This piece stands in the top of a garden chair's rear leg, a 40 mm bamboo pole with a 4.2 mm slit in its middle plane, open at the top. Two M6 bolts cross the slit on the leg's axis, 24 mm apart; the lower one is the datum. A pin with a 6 mm shank, 70.4 mm behind and 56.8 mm above it, locks the reclining back and takes 615 N rearward and down. A side push on the armrest adds up to 594 N across the chair at that pin. In front, a sprung catch coming down the leg must ride over a crest 24.1 mm ahead of the axis and 25.5 mm below the datum, and hold beneath it. The slit's floor is 31 mm below the datum at the axis and 11 mm below it at the rear face. The leg ends 50 mm above the datum; above the datum its front is cut back to 12 mm ahead of the axis, where the front leg's tip rests. Round the pin, the plate runs in a groove under the armrest, whose top comes within 9 mm of the pin's centre. It works in the open air; 4,000 a year.

The push across the chair governs, because it bends the plate flat-wise where it leaves the leg. The pin sits high, so the worst section slants from the leg's top rear edge to the plate's lower edge, 27° off the leg's axis. It is 44 mm long and 48 mm from the pin, and 594 N x 48 mm = 28.5 Nm acts on it. In 4 mm S355 that is 243 MPa against a yield of 355. A 3 mm plate would reach 432 MPa and stay bent. The 615 N in the plate's own plane adds little.

The outline is a web from the two bolts out to the pin, with 8 mm radii that leave 4.9 mm of steel round the 6.2 mm pin hole. Its foot follows the slit's rising floor without touching it.

The catch's tooth is part of the same plate, so pin and tooth keep their places to laser accuracy. Its upper flank slopes 15° to let the catch over easily, and its lower flank 55° to hold while still releasing under a firm push. A 2 mm radius keeps the crest from cutting the catch. The plate is laser cut, tumbled and zinc plated.

The part in FreeCAD (millimetres):

```python
"""Pawl plate. Stands in the top of a rear leg; its pin locks the back, and its tooth holds the catch.
Places are measured from the leg's foot, y to the rear and z up. The plate is drawn flat with these as its X and Y, so the datum bolt is at (0, 666)."""

import FreeCAD as App
import Part
from FreeCAD import Vector
from math import radians, tan

POLE_D = 38
PLATE = 4
EYE_R = 8
BOLT_HOLE = 6.5
SHANK_D = 6
RIVET_HOLE = SHANK_D + 0.2
HEAD_BOLTS = (666, 690)
HEAD_CORNERS = ((12, 707), (-3, 700), (-3, 660), (12, 660))
PIVOT = (-54, 686)
TIP = 203
TIP_BEVEL = 21.6
HEEL = 9
TOOTH, SNAP, LEAD_IN, RELEASE = (37, -12), 3, 15, 55
SEAT_LEAN = 5
REAR_PIVOT = -204
BACK_PIVOT = (48, -330)
BACK_LEAN = 11.6
ARM_PIVOT = 218
ARM_LEAN = 11.8
RACK_AT = (-9.5, 161)


def frame_at(y, z, turn=0):
    """A frame in the side view, turned about x."""
    return App.Placement(Vector(0, y, z), App.Rotation(Vector(1, 0, 0), turn))


BLOCK = frame_at(*PIVOT, -SEAT_LEAN)
SEAT = BLOCK * frame_at(POLE_D, 0)
BACK = SEAT * frame_at(*BACK_PIVOT, SEAT_LEAN - BACK_LEAN)
ARM = BACK * frame_at(0, ARM_PIVOT, BACK_LEAN - ARM_LEAN)
RACK = ARM * frame_at(*RACK_AT)
TIP_FACE = frame_at(0, TIP, -TIP_BEVEL)


def yz(frame, y=0, z=0):
    point = frame.multVec(Vector(0, y, z))
    return point.y, point.z


SEAT_PIVOT = yz(SEAT, 0, REAR_PIVOT)
PAWL_PIN = yz(RACK)
SEAT_SWING = 48
OPEN_SEAT = frame_at(*SEAT_PIVOT, SEAT_SWING - SEAT_LEAN)
OPEN_FRONT = frame_at(*yz(OPEN_SEAT, -POLE_D, -REAR_PIVOT), TIP_BEVEL - 90)
STEP = OPEN_FRONT * TIP_FACE


def flank(angle, rise):
    """A point of the tooth, so far below its crest on a flank of that slope."""
    return TOOTH[0] + rise / tan(radians(angle)), TOOTH[1] + rise


def outline(points):
    return Part.makePolygon([Vector(x, y, 0) for x, y in [*points, points[0]]])


tooth = [yz(STEP, *p) for p in ((HEEL, 1), flank(-LEAD_IN, SNAP + 1), TOOTH, flank(RELEASE, SNAP + 2))]

head = Part.Face(outline([PAWL_PIN, *HEAD_CORNERS]).makeOffset2D(EYE_R)).extrude(Vector(0, 0, PLATE))

catch = Part.Face(
    outline([*tooth, (HEAD_CORNERS[-1][0], HEAD_CORNERS[-1][1] - EYE_R)])
).extrude(Vector(0, 0, PLATE))
crest = Vector(*tooth[2], PLATE / 2)
crest_edge = min(catch.Edges, key=lambda e: e.CenterOfMass.distanceToPoint(crest))
catch = catch.makeFillet(2, [crest_edge])

plate = head.fuse(catch).removeSplitter()
holes = [Part.makeCylinder(BOLT_HOLE / 2, PLATE + 2, Vector(0, z, -1)) for z in HEAD_BOLTS]
holes.append(Part.makeCylinder(RIVET_HOLE / 2, PLATE + 2, Vector(*PAWL_PIN, -1)))
plate = plate.cut(holes)

result = plate
Part.show(result)
```
